- Covers one side window of a coolant pump's intake and keeps out stray chips over 4 mm.
- It lies against the inside of a round steel wall, 109 mm bore. Heights are from the underside of the intake.
- The window is 46 mm wide and 22 mm high with round ends, centred at z = 21.
- Free height along the wall: z = 4 to 36.5.
- The pump draws 100 L/min through three such windows and a strained inlet in the floor.
- Thin emulsion or light oil up to 60 °C, always submerged in use; cleaned from time to time.
- 24,000 a year, three in each pump.

Chips over 4 mm must stay out, so I make the holes 3.2 mm. They are staggered at 5 mm pitch, 43 in all, and leave webs of 1.8 mm. That is more than twice the 0.8 mm sheet, so the webs survive punching.

39 of the holes lie wholly inside the window and give 39 x 8.04 = 314 mm². If the floor inlet clogs, three screens still pass the full flow at 1.67 L/s / 942 mm² = 1.8 m/s.

The sheet is 316 stainless. It is punched flat, which keeps the tools simple, and then curved to 109 mm outside so that it lies close to the wall with no gap for a chip.

At 60 x 30 mm it overlaps the window by about 6 mm at each end and 4 mm above and below. The plain ends take the spot welds, away from the holes.

CAD program (OpenSCAD, mm):

```openscad
// Side screen, about the axis of the intake. Its z = 0 is at mid-height, 21 mm above the underside of the intake.

$fn = 96;

STACK_D = 111;
SHEET = 1;
THIN = 0.8;
STACK_BORE = STACK_D - 2 * SHEET;
SCREEN_R = (STACK_BORE - THIN) / 2;
MESH_D = 3.2;
MESH_PITCH = 5;
SCREEN_ARC = [SCREEN_R, 58, 122];
SCREEN_H = 30;

module curved_strip(radius, start, end, height) {
    rotate([0, 0, start])
        rotate_extrude(angle = end - start, $fn = 360)
            translate([radius - THIN / 2, -height / 2])
                square([THIN, height]);
}

// Centres of staggered perforations.
function mesh(columns, rows) = [
    for (j = [-floor(rows / 2) : floor(rows / 2)])
        let (odd = abs(j) % 2)
            for (i = [0 : columns - odd - 1])
                [(i - (columns - 1 - odd) / 2) * MESH_PITCH, j * MESH_PITCH * sin(60)]
];

SCREEN_HOLES = mesh(9, 5);

difference() {
    curved_strip(SCREEN_ARC[0], SCREEN_ARC[1], SCREEN_ARC[2], SCREEN_H);
    for (h = SCREEN_HOLES)
        rotate([0, 0, h[0] / SCREEN_R * 180 / PI])
            translate([0, SCREEN_R, h[1]])
                rotate([90, 0, 0])
                    cylinder(d = MESH_D, h = 3 * THIN, center = true, $fn = 48);
}
```
